We need the platform that joins both legs of a walking carrier and holds its superstructure. One a year, indoors. Datum: top face, midway between the legs' yaw axes; x sideways, y backward, depths downward.

Yaw gears at x ±175: gear ring Ø155 seated 3 deep, twelve M8 on a 140 circle; O-ring 125 × 1.5 under the gear ring; clamping sleeve Ø124; roller bearing Ø120 from 37.3 to 53.3 deep; seal Ø110 from 54 to 59. The legs turn below 61.

Posts: M12 at ±297, y -192 and 130; M10 at ±184, y -236 and 160. Power unit: M5 at ±60, y 45 and 160. Driver racks: M4 at ±135 and ±255, y -149, and at ±279 and ±291, y 41. Inertial unit: M4 at ±22, y -70. Earth lug: M6 at x 140, y 150. Bumper: M6 at x ±232, 21 deep, against faces at y -257 and 185. Side plates: M6 from below at ±308, y -141 and 69, seat 37 deep. A thin cover closes the underside: M4 at ±80 and ±245, y -211 and 131. Two cable saddles sit under it: M4 at ±154 and ±196, y -211.

One leg can put 1070 Nm of bending into it.

Two sets of precise gear seats must stay parallel in a part that also carries everything above. A welded frame would move and then need boring, so for one piece I mill it from 6061 plate, with the seats cut in place.

The top is a plate of 640 × 442, 8 thick, which reaches all posts and the bumper's faces. Under it a box of 550 × 350 makes the full depth of 59 that the gears need. The box is pocketed from below: 8 mm outer walls, 5 mm ribs and a 5 mm skin, with a solid boss of Ø160 round each gear.

Between the gears two walls and the middle rib give 21 mm of web. Taken alone they see 1070 Nm / (21 × 59² / 6) = 88 MPa, and the skin lowers that. The gears' screws come from below with their heads sunk 37 mm, clear of the turning legs. Lugs carry the bumper's and side plates' threads, and the bumper's are drilled in a jig.

The part in CadQuery (millimetres):

```python
"""Deck. z counts up from the floor: the top face, the brief's datum, lies at z = 1399."""

import math
import cadquery as cq

LEG_X = 175
LEAD = 0.5  # lead-in chamfer of bores and spigots
BLEND = 10.5  # inside corners that the 20 mm cutter leaves
SPLINE_D = 155
SPLINE_SEAT = SPLINE_D + 0.06  # it slides in, and is centred by running the gear before the case screws are tightened
CASE_PCD = 140
CASE_SCREWS = 12
ROLLER_D = 120
ROLLER_LOW = -50.3
SEAL_D = 110
GEAR_FACE = -56
O_RING_BORE, O_RING_CORD, O_RING_DEPTH = 125, 1.5, 1.15  # on both faces of the circular spline, squeezed 23 %
O_RING_D = O_RING_BORE + 2 * O_RING_CORD
CASE_HEAD, SPLINE_LIP = -19, 3
SLEEVE_SEAT = 124
SLEEVE_STEP = -32.8
PHASE_D = 11
SIGNAL_D = 8
LEAD_D = 4
RING_D = 160
SADDLES = {"Cable saddle": (4, 4, 5), "Knee saddle": (3, 3, 4), "Shank saddle": (2, 2, 3), "Deck saddle": (1, 1, 1)}
SADDLE_RIB = 2
SADDLE_EAR = 7.5


def saddle_seats(name):
    """For each kind of cable its diameter and the (x, height) of each one: side by side, and in two layers from three on."""
    columns = [count if count < 3 else math.ceil(count / 2) for count in SADDLES[name]]
    sizes, groups = (PHASE_D, LEAD_D, SIGNAL_D), []
    left = -SADDLE_RIB - sum(d * n for d, n in zip(sizes, columns)) / 2
    for d, count, n in zip(sizes, SADDLES[name], columns):
        shift, rise = (0.5, math.sqrt(0.75)) if count % 2 else (0, 1)
        groups.append((d, [(left + d * (k + 0.5), d / 2) for k in range(n)] + [(left + d * (k + 0.5 + shift), d * (0.5 + rise)) for k in range(count - n)]))
        left += d * n + SADDLE_RIB
    return groups


def saddle_screws(name):
    reach = PHASE_D / 2 - saddle_seats(name)[0][1][0][0] + SADDLE_EAR
    return [(-reach, 0), (reach, 0)]


DECK_LOW, DECK_TOP, DECK_X, DECK_FRONT, DECK_REAR, DECK_PLATE = 1340, 1399, 320, -257, 185, 8
YAW_Z = DECK_LOW - GEAR_FACE
BOX_X, BOX_FRONT, BOX_REAR, DECK_RIB, DECK_SKIN = 275, -215, 135, 8, 5
BELLY_SCREWS = [(x, y) for x in (-245, -80, 80, 245) for y in (BOX_FRONT + 4, BOX_REAR - 4)]
DECK_SADDLES = [(x, BOX_FRONT + 4) for x in (-LEG_X, LEG_X)]
BELLY_HOLES = BELLY_SCREWS + [(x + dx, y) for x, y in DECK_SADDLES for dx, dy in saddle_screws("Deck saddle")]
BUMPER_D = 32
BUMPER_Z = 1378
BUMPER_SCREW_X = 232
DECK_MID = (DECK_FRONT + DECK_REAR) / 2
WING_SCREWS = [(308, -105), (308, 105)]
POST_X = 297
POST_YS = (-192, 130)
PEGS = [(x, y) for x in (-184, 184) for y in (-236, 160)]
RACK_REAR = 25
RACK_SCREW_X = 285
RACK_FEET = [(135, -149), (255, -149)]
UNIT_FRONT = 25
POWER_SCREWS = [(x, y) for x in (-60, 60) for y in (20, 135)]
EARTH_STUD = (140, 150)
IMU_Y = -70
IMU_SCREWS = [(-22, 0), (22, 0)]
THREAD = {3: (0.5, 3.4, 5.5, 2.5), 4: (0.7, 4.5, 7, 3), 5: (0.8, 5.5, 8.5, 4), 6: (1, 6.6, 10, 5), 8: (1.25, 9, 13, 6), 10: (1.5, 11, 16, 8), 12: (1.75, 13.5, 18, 10)}


def above(z):
    """A face at height z that looks up."""
    return cq.Workplane("XY", origin=(0, 0, z))


def below(z):
    """A face at height z that looks down; x stays, y turns round."""
    return cq.Workplane(cq.Plane((0, 0, z), (1, 0, 0), (0, 0, -1)))


def turned_round(spots):
    return [(a, -b) for a, b in spots]


def facing_front(y):
    """A face that looks forward; its own x and y are x and z."""
    return cq.Workplane("XZ", origin=(0, y, 0))


def facing_back(y):
    return cq.Workplane(cq.Plane((0, y, 0), (1, 0, 0), (0, 1, 0)))


def turned(points, origin):
    """Revolves a section of (diameter, z) corners; a third number chamfers its corner."""
    spots, corners = [cq.Vector(p[0] / 2, p[1], 0) for p in points], []
    for k, (point, spot) in enumerate(zip(points, spots)):
        beside = spots[k - 1], spots[(k + 1) % len(spots)]
        corners += [spot + (other - spot).normalized() * point[2] for other in beside] if len(point) > 2 else [spot]
    return cq.Workplane("XZ", origin=origin).polyline(corners).close().revolve(360, (0, 0, 0), (0, 1, 0))


def slab(x0, x1, y0, y1, low, high):
    return cq.Workplane("XY").box(x1 - x0, y1 - y0, high - low, centered=False).translate((x0, y0, low))


def drill(body, face, spots, diameter, depth):
    return body.copyWorkplane(face).pushPoints(spots).hole(diameter, depth)


def tap(body, face, spots, size, engaged):
    """Blind threads for screws that go in so far: the tap runs on past the screw, and the drill past the tap."""
    pitch = THREAD[size][0]
    extra = math.ceil(3.2 * pitch) / 2
    core = round(size - pitch + 0.01, 1)
    return body.copyWorkplane(face).pushPoints(spots).cboreHole(core, size, engaged + extra, engaged + 2 * extra)


def gear_seat(x):
    """Seats of output seal, crossed roller bearing, sleeve and O-ring, and the circular spline's pilot."""
    return turned([(0, GEAR_FACE - 1), (SEAL_D + 4, GEAR_FACE), (SEAL_D, GEAR_FACE, LEAD), (SEAL_D, ROLLER_LOW), (ROLLER_D, ROLLER_LOW), (ROLLER_D, SLEEVE_STEP, LEAD), (SLEEVE_SEAT, SLEEVE_STEP),
                   (SLEEVE_SEAT, -O_RING_DEPTH, LEAD), (O_RING_D, -O_RING_DEPTH), (O_RING_D, 0),
                   (SPLINE_SEAT, 0), (SPLINE_SEAT, SPLINE_LIP, LEAD), (SPLINE_D + 2, SPLINE_LIP), (0, SPLINE_LIP + 1)], (x, 0, YAW_Z))


BUMPER_LOW = BUMPER_Z - BUMPER_D / 2
CORNER_POSTS = [(x, y) for x in (-POST_X, POST_X) for y in POST_YS]
LEG_FOOT = [(RACK_SCREW_X + x, RACK_REAR + 16) for x in (-6, 6)]


def both_sides(spots):
    return [(side * x, y) for side in (1, -1) for x, y in spots]


def make_deck():
    """A plate on a ribbed box, with both yaw gears' seats."""
    plate, rib, half = DECK_TOP - DECK_PLATE, DECK_RIB, DECK_SKIN / 2

    # lugs for the bumper screws, blended into the box
    lugged = slab(-BOX_X, BOX_X, BOX_FRONT, BOX_REAR, BUMPER_LOW, plate).edges("|Z").fillet(20)
    for x in (-BUMPER_SCREW_X, BUMPER_SCREW_X):
        lugged = lugged.union(slab(x - 11, x + 11, DECK_FRONT, DECK_REAR, BUMPER_LOW, plate))
    for x, y in WING_SCREWS:
        lugged = lugged.union(slab(-DECK_X, DECK_X, DECK_MID + y - 11, DECK_MID + y + 11, BUMPER_LOW, plate))
    inside = [(x + d, y) for x in (-BUMPER_SCREW_X, BUMPER_SCREW_X) for d in (-11, 11) for y in (BOX_FRONT, BOX_REAR)]
    inside += [(x, DECK_MID + y + d) for x in (-BOX_X, BOX_X) for _, y in WING_SCREWS for d in (-11, 11)]
    lugged = (
        lugged.edges("|Z")
        .filter(lambda e: any(math.dist((e.Center().x, e.Center().y), spot) < 0.01 for spot in inside))
        .fillet(BLEND)
    )

    deck = (
        slab(-DECK_X, DECK_X, DECK_FRONT, DECK_REAR, plate, DECK_TOP).edges("|Z").fillet(20)
        .union(lugged)
        .union(slab(-BOX_X, BOX_X, BOX_FRONT, BOX_REAR, DECK_LOW, BUMPER_LOW).edges("|Z").fillet(20))
    )

    for side in (1, -1):
        # pockets between the ribs, round the gear's boss
        boss = above(DECK_LOW - 1).center(side * LEG_X, 0).circle(RING_D / 2).extrude(DECK_TOP - DECK_LOW + 2)
        for x0, x1 in ((half, LEG_X - half), (LEG_X + half, BOX_X - rib)):
            for y0, y1 in ((BOX_FRONT + rib, -half if x0 < LEG_X else -50), (half if x0 < LEG_X else 50, BOX_REAR - rib)):
                left, right = sorted((side * x0, side * x1))
                pocket = slab(left, right, y0, y1, DECK_LOW, DECK_TOP - DECK_SKIN).cut(boss).edges("|Z").fillet(12)
                deck = deck.cut(pocket)
        deck = deck.cut(gear_seat(side * LEG_X))
        deck = (
            deck.copyWorkplane(below(DECK_LOW))
            .center(side * LEG_X, 0)
            .polarArray(CASE_PCD / 2, 180 / CASE_SCREWS, 360, CASE_SCREWS)
            .cboreHole(THREAD[8][1], THREAD[8][2] + 1, CASE_HEAD - GEAR_FACE, -GEAR_FACE)
        )

    top = above(DECK_TOP)
    deck = drill(deck, top, CORNER_POSTS, 13.5, DECK_PLATE)
    deck = drill(deck, top, PEGS, 11, DECK_PLATE)
    deck = drill(deck, top, [(x, UNIT_FRONT + y) for x, y in POWER_SCREWS], 5.5, DECK_PLATE)
    deck = drill(deck, top, [EARTH_STUD], 6, DECK_PLATE)
    deck = drill(deck, top, both_sides(RACK_FEET + LEG_FOOT) + [(x, IMU_Y) for x, y in IMU_SCREWS], 4, DECK_PLATE)
    deck = tap(deck, below(DECK_LOW), turned_round(BELLY_HOLES), 4, 8)
    deck = tap(deck, below(BUMPER_LOW), turned_round(both_sides([(x, DECK_MID + y) for x, y in WING_SCREWS])), 6, 13)
    deck = tap(deck, facing_front(DECK_FRONT), both_sides([(BUMPER_SCREW_X, BUMPER_Z)]), 6, 13)
    deck = tap(deck, facing_back(DECK_REAR), both_sides([(BUMPER_SCREW_X, -BUMPER_Z)]), 6, 13)
    return deck


result = make_deck()
```
